Measure from the outer face of the encoder's upper bearing, along the spindle.

- Job: carry a glass code disc on an encoder spindle at 3,000 rpm, square and true.
- Spindle: 7.97 mm in diameter, ending at 5.2 mm.
- Bearing: the inner ring's face runs from 8 to 10.5 mm in diameter. A fixed lip with a 14 mm bore stands round it up to 1 mm.
- Code disc: 33.2 mm outside, bore 12 mm, 1.1 mm thick, its underside at 3.5 mm. Before it is bonded, it must be free to shift 0.15 mm any way, to be centred under a camera.
- A fixed lamp reaches in to radius 11.5, up to 2 mm.
- 40,000 a year, in a closed housing that gets warm.

What matters is that the disc's seat is parallel to the nose's face, which stands on the bearing's inner ring and sets the hub square. The bore can't do that: its 0.03 mm of play over 4.9 mm of length would let the disc's rim run out by 0.2 mm. I turn the hub from 6061-T6 bar, which is light and cuts quickly, with bore, pilot and seat in one chucking. The nose follows in a second, with the seat against a stop, and its face is held parallel to the seat within 0.01 mm across its 10 mm. That adds about 0.03 mm of run-out at the disc's rim. The hub is pressed down on the ring until its adhesive has set.

The nose is 10 mm in diameter and 1.5 mm long. It bears only on the bearing's inner ring and lifts the flange 0.5 mm clear of the fixed lip. The flange is 2 mm thick, which puts its face at 3.5 mm. At 22 mm in diameter it gives the glass a broad seat for adhesive and passes the lamp by 0.5 mm.

The pilot is 11.7 mm for a 12 mm bore. That leaves the 0.15 mm all round in which the disc is shifted. The 8 mm bore slides over the spindle with 0.03 mm for adhesive, and a 0.3 mm chamfer leads it on.

The part in build123d (millimetres):

```python
"""Disc hub."""

from build123d import *

SMALL_BEARING = (8, 16, 5)
NOSE_D, NOSE_LEN = 10, 1.5  # bears on an inner ring
HUB_D, HUB_T, HUB_PILOT_D, HUB_LEN = 22, 2, 12, 5.2  # carries the code disc
HUB_LEAD = 0.3
DISC_SHIFT = 0.15  # room all round the pilot, in which the disc is shifted until its tracks run true


def half_section(points):
    """A turned outline from (radius, z) points."""
    with BuildSketch(Plane.XZ) as section:
        Polygon(*points, align=None)
    return section.sketch


HUB_BORE = SMALL_BEARING[0]
HUB_FACE = NOSE_LEN + HUB_T
HUB_FRONT = [(NOSE_D / 2, 0), (NOSE_D / 2, NOSE_LEN), (HUB_D / 2, NOSE_LEN), (HUB_D / 2, HUB_FACE)]
HUB_PILOT_R = HUB_PILOT_D / 2 - DISC_SHIFT
HUB_REAR = [(HUB_PILOT_R - 0.3, HUB_LEN), (HUB_PILOT_R, HUB_LEN - 0.3), (HUB_PILOT_R, HUB_FACE), (HUB_D / 2, HUB_FACE)]

with BuildPart() as hub:
    revolve(half_section([(HUB_BORE / 2, HUB_LEAD), (HUB_BORE / 2 + HUB_LEAD, 0), *HUB_FRONT, *HUB_REAR[-2::-1],
                          (HUB_BORE / 2, HUB_LEN)]), Axis.Z)

result = hub.part
```
